Stiffener for a robot's load deck. The deck is a flat 1.5 mm steel sheet, 340 x 510 mm, resting on eight points and a foam seal round its edge, and sags about 2 mm under 10 kg in the middle. Two of these run across the short way beneath it, 55 mm either side of the centre, and share the load.

Measured from the deck's underside and centreline:
- The hull's inner ledges begin 148 mm to each side. The stiffener has to drop between them when the deck is put on.
- Cables and battery leave 40 mm of free height below.

The deck's top must stay flat and free of fasteners. Deck and stiffeners are coated together. Plan for 400 a year.

Height gives stiffness most cheaply, and there is 40 mm of it. The rib is an angle folded from 1.5 mm DC01: a 16 mm leg lies against the deck for the spot welds and a 24 mm leg stands down. Matching the deck's thickness makes the spot welds easy.

Each rib takes about 49 N. The angle alone has some 3,400 mm⁴, so over 296 mm it bends 49 × 296³ / (48 × 210,000 × 3,400), about 0.04 mm. What sag remains is mostly in the sheet, between and beyond the ribs and at its soft edge.

The length is 284 mm, which leaves 6 mm to the ledge at each end, so the deck drops in without aiming. One laser-cut strip and a single bend make the piece. It has no holes, and the same part serves both places, turned round.

The model, in CadQuery:

```python
"""Lid rib. Built on the leg that is welded to the lid; the other stands at x = 0."""

import cadquery as cq

BEND_R = 2
LID_T = 1.5
LID_RIB_L = 284
LID_RIB_W = 16
LID_RIB_H = 24

rib = (
    cq.Workplane("XZ")
    .polyline([(0, 0), (LID_RIB_W, 0), (LID_RIB_W, LID_T), (LID_T, LID_T), (LID_T, LID_RIB_H), (0, LID_RIB_H)])
    .close()
    .extrude(LID_RIB_L / 2, both=True)
)
for corner, radius in (((LID_T, 0, LID_T), BEND_R), ((0, 0, 0), BEND_R + LID_T)):
    rib = rib.edges("|Y").edges(cq.selectors.NearestToPointSelector(corner)).fillet(radius)

result = rib
```
